- Seven-inch propeller, turning anticlockwise seen from above, for a quadcopter that hovers on 3.5 N a rotor.
- Datum: the hub's seat on the motor, 13 mm across; z up.
- Shaft: plain, 4.97 mm, to z = 5.2; M5 thread from there to z = 13.6. A flanged nut 6.2 high, flange 11 mm across, clamps the hub and must sit fully on the thread.
- Up to 21,500 rpm and 19 N, for 0.21 N m. Advance aimed at: 3.5 inches a turn.
- The nearest fixed thing at the blades' level, a battery strap, is 97 mm from the axis, and the next rotor's axis is 196 mm away.
- It gets broken in use, so it must be cheap. 800 a year, plus spares.

A part that is thrown away by the hundred wants a mould. Polycarbonate is tough enough to survive light strikes.

The nut sets the hub's height: below 5.2 mm it runs out of thread, above 7.4 it isn't fully engaged. The hub is 7 mm. Its bore has 1° of draft except for the top 2.9 mm, reamed to 5.0, which centres it on the shaft. Six small cores thin the 4 mm wall against sinks, with solid ribs left behind the blades. The hub's flank narrows upward by 1° between and above the blades. Under them the lower mould half forms it, and the same slope would hold the steel by 0.02 to 0.08 mm, so there the flank narrows by 1° toward the seat, which stays 13 mm across. The sides of these three skirts lean by at least 4°, for the mould halves to close on.

Three blades reach 87.7 mm, 9 short of the strap. From radius 34 outward their angle follows a 3.5 inch helix: 18.5° at 42 mm, about 9° at the tip. Thickness falls from 5.3 mm in the hub to 0.6.

At full speed each 1.5 g blade, centred near 39 mm, pulls 300 N: about 14 MPa on 21 mm² at the root. Bending from thrust adds to that, and is to be tested.

CAD program (CadQuery, mm):

```python
"""Anticlockwise propeller."""

import math
import cadquery as cq

LEAD_IN = 0.3
HUB_D, HUB_H, HUB_BORE, BLADES = 13, 7, 5, 3  # the standard bore for an M5 propeller shaft
HUB_DRAFT, HUB_LAND = 1, 2.9  # the land of the bore is reamed, and centres the hub on the shaft
HUB_CORE_D, HUB_CORE_DEPTH, HUB_CORE_R = 1.6, 4.5, 4.5
BLADE_CAMBER, BLADE_TAIL = 0.04, 0.4
BLADE_ROWS = [(3.4, 5.1, -5.1, 3, 5.3, 16), (5.4, 4.7, -4.7, 3, 5.2, 18), (6.5, 4.6, -4.6, 3, 4.4, 19), (7.6, 4.6, -4.6, 3, 3.5, 20), (10, 5, -5, 3, 2.9, 23),
              (15, 6.1, -5.9, 3, 2.5, 26), (26, 8, -7.3, 2.9, 2, 26), (34, 8.7, -7.6, 3, 1.8, 22.5), (42, 9, -7.3, 3.3, 1.6, 18.5), (58, 8.2, -5.8, 3.6, 1.3, 13.7),
              (72, 5.4, -5.2, 3.4, 1.05, 11), (81, 2.2, -5.4, 3.1, 0.85, 10), (85, -0.8, -5.5, 2.7, 0.7, 9.5), (87.5, -3.4, -5.5, 2.3, 0.6, 9.2)]


def turned(profile):
    """A round piece from its section (radius, z), in the XZ plane."""
    return cq.Workplane("XZ").polyline(profile).close().revolve(360, (0, 0), (0, 1))


def camber(row, hand, share):
    """The point of a blade's middle surface at that share of the chord from the leading edge."""
    radius, lead, trail, height, _, angle = row
    rise = math.tan(math.radians(angle)) * (0.5 - share) + 4 * BLADE_CAMBER * share * (1 - share)
    return cq.Vector(radius, hand * (lead + (trail - lead) * share), height + (lead - trail) * rise)


def blade_rows(count=32):
    """The rows along one smooth curve for each size, at steps that grow gently from the root, so that the loft doesn't bulge."""
    radii = [row[0] for row in BLADE_ROWS]
    curves = [cq.Edge.makeSpline([cq.Vector(row[0], row[k], 0) for row in BLADE_ROWS], parameters=radii) for k in range(1, 6)]
    steps = [radii[0] + (radii[-1] - radii[0]) * (0.2 * u + 2 * u ** 2 - 1.2 * u ** 3) for u in (k / (count - 1) for k in range(count))]
    return [(radius, *[curve.positionAt(radius, mode="parameter").y for curve in curves]) for radius in steps]


def blade_section(row, hand):
    """A cambered aerofoil, thickest at a third of its chord: from the tail along the back, round the nose and along the face."""
    steps = [k / 6 for k in range(-6, 7)]
    half = [u * (1.3 * (row[4] - 0.6 * BLADE_TAIL) * (1 - u * u) + BLADE_TAIL / 2) for u in steps]
    points = [camber(row, hand, u * u) - cq.Vector(0, 0, h) for u, h in zip(steps, half)]
    return cq.Wire.assembleEdges([cq.Edge.makeSpline(points, parameters=steps), cq.Edge.makeLine(points[-1], points[0])])


hand = 1

rim, bore = HUB_D / 2, HUB_BORE / 2
lean, ease = (height * math.tan(math.radians(HUB_DRAFT)) for height in (HUB_H, HUB_H - HUB_LAND))
blade = cq.Workplane(obj=cq.Solid.makeLoft([blade_section(row, hand) for row in blade_rows()]))
nose, tail = (camber(BLADE_ROWS[0], hand, share) for share in (0, 1))

# the lower mould half forms the hub's flank under a blade, so there it narrows toward the seat
skirt = (
    cq.Workplane("YZ", origin=(bore + 0.5, 0, 0))
    # the top lies hidden in the blade but for a sliver at each end, and the sides lean so that the mould halves close on them
    .polyline([(tail.y - hand * 0.35, 0), (nose.y + hand * 0.35, 0), (nose.y, nose.z), (tail.y, tail.z)])
    .close()
    .extrude(rim)
    .intersect(turned([(0, 0), (rim, 0), (rim + lean, HUB_H), (0, HUB_H)]))
)

propeller = turned([(bore + ease + LEAD_IN, 0), (rim, 0), (rim - lean, HUB_H), (bore, HUB_H), (bore, HUB_H - HUB_LAND), (bore + ease, LEAD_IN)])
for piece in (skirt, blade):
    for k in range(BLADES):
        propeller = propeller.union(piece.rotate((0, 0, 0), (0, 0, 1), k * 360 / BLADES))

# a solid rib stays behind each blade
cores = (
    cq.Workplane("XY")
    .polarArray(HUB_CORE_R, 90 / BLADES, 360, 2 * BLADES)
    .eachpoint(cq.Solid.makeCone(HUB_CORE_D / 2, HUB_CORE_D / 2 - 0.1, HUB_CORE_DEPTH))
)

result = propeller.cut(cores)
```
